Four pairs of sprung pawls lie in a fixed 16 mm axle. This part folds one row of them in turn; an identical part opposite does the other row, and the two must not twist apart. 100,000 a year, greased.

Heights from the first pawl's centre: pawls at 0, 14.5, 29 and 43.5. Blades are 7.4 mm wide and drift 0.2 either way; 1.8 mm trunnions at both ends must be held down in the axle. Each 22 degree step folds one more: third, fourth, first, second. Measured round the axle from the pawl's pivot towards its nose, a folding edge at 20 degrees leaves it up, and at 42 degrees holds it down.

Gears with 19.4 mm bores turn outside. A ring with a stop at −8.9 can hold the lower ends, a keyed ring at 48.1 to 49.1 the upper. Above that a spring hook, at 50, pushes the part round, and two opposite 35 degree dogs, reaching down to 51.4 from a sleeve that ends at 53.4, push it back. When loaded pawls hold the part, the dogs turn on through 24.5 degrees of free play before they push it round too.

Only 1.7 mm of radius is free between axle and gears, so this is 1.2 mm spring steel strip: notched flat, curled to an inner radius of 8.1 mm, then hardened. It clears the axle by 0.1 mm and the gears by 0.4 mm.

Four notches, 9 mm high, let the blades rise with 0.8 mm a side, enough for their drift and the part's own. The notches' closed ends are the folding edges, at 84, 62, 40 and 18 degrees where the pawls' pivots stand at 63.4, one step apart in the order asked.

The strips between the notches run on as fingers. They lap 1 mm over each trunnion but the topmost to hold it down; the band above and the keyed ring hold that one. Their tips enter sockets in the opposite part's back edge with 0.1 mm a side, which locks the two into a tube that resists twisting.

The top narrows to a band of 120.5 degrees. Two bands leave gaps of 59.5 degrees, which is the 35 degree dog plus 24.5 degrees of free play. Inner corners are rounded to 0.4 mm.

CAD program (CadQuery, mm):

```python
"""Shift comb. Half a tube. Its notches differ by a step, so the sun pawls are folded in turn; its fingers lock in the other half's sockets against twisting.

Heights are from the hub's middle: the first pawl's centre is at z = -24. The pawls' pivots are at 63.4 degrees."""

from math import cos, radians, sin
import cadquery as cq

AXLE_R = 8
RUN, END_PLAY = 0.1, 0.2  # a side, and along the axis
PINION_W = 16.3
PLATE_T = 4
CARRIER_T = 8
GAP = PINION_W + 2 * END_PLAY  # between a carrier and the plate that closes it
STAGE_L = GAP + CARRIER_T + 0.3 + PLATE_T
DRIVER_Z = 21
FLOOR_Z = DRIVER_Z - 2 * STAGE_L
PAWL_Z = [FLOOR_Z + 13 + k * STAGE_L / 2 for k in range(4)]  # large and small sun of the second stage, then of the first
STEP = 22
FOLD_ORDER = [2, 3, 0, 1]  # steps that pass before each pair of sun pawls is folded
COMB_R, COMB_T, CORNER_R, NOTCH_W = AXLE_R + RUN, 1.2, 0.4, 9
COMB_BACK, SOCKET_END, FIRST_EDGE, FINGER_TIP, BAND_BACK = -58, -46, 84, 133, -3  # angles
LEG_BACK = 117.5
COMB_Z = -32.7
BAND_Z = 29.2


def polar(r, angle):
    return r * cos(radians(angle)), r * sin(radians(angle))


def sector(inner, outer, start, end, low, high):
    middle = (start + end) / 2
    return (
        cq.Workplane("XY", origin=(0, 0, low))
        .moveTo(*polar(inner, start))
        .threePointArc(polar(inner, middle), polar(inner, end))
        .lineTo(*polar(outer, end))
        .threePointArc(polar(outer, middle), polar(outer, start))
        .close()
        .extrude(high - low)
    )


NOTCHES = [(z - NOTCH_W / 2, z + NOTCH_W / 2, FIRST_EDGE - k * STEP) for z, k in zip(PAWL_Z, FOLD_ORDER)]
FINGERS = list(zip([COMB_Z] + [high for _, high, _ in NOTCHES], [low for low, _, _ in NOTCHES]))
SPINE_Z = NOTCHES[-1][1]

comb = sector(COMB_R, COMB_R + COMB_T, COMB_BACK, FINGER_TIP, COMB_Z, BAND_Z)
cuts = [(*notch, FINGER_TIP + 1) for notch in NOTCHES] + [(low - RUN, high + RUN, COMB_BACK - 1, SOCKET_END) for low, high in FINGERS]
# the band is shorter than the comb at both ends
cuts += [(SPINE_Z, BAND_Z + 1, COMB_BACK - 1, BAND_BACK), (SPINE_Z, BAND_Z + 1, LEG_BACK, FINGER_TIP + 1)]
for low, high, start, end in cuts:
    comb = comb.cut(sector(COMB_R - 1, COMB_R + 2, start, end, low, high))

# inner corners of the notches, of the sockets and behind the band
corners = [(start, z) for low, high, start in NOTCHES for z in (low, high)]
corners += [(SOCKET_END, z) for low, high in FINGERS for z in (low - RUN, high + RUN) if z > COMB_Z]
corners += [(BAND_BACK, SPINE_Z)]
edges = [
    comb.edges(cq.selectors.NearestToPointSelector((*polar(COMB_R + COMB_T / 2, angle), z))).val()
    for angle, z in corners
]
result = comb.newObject(edges).fillet(CORNER_R)
```
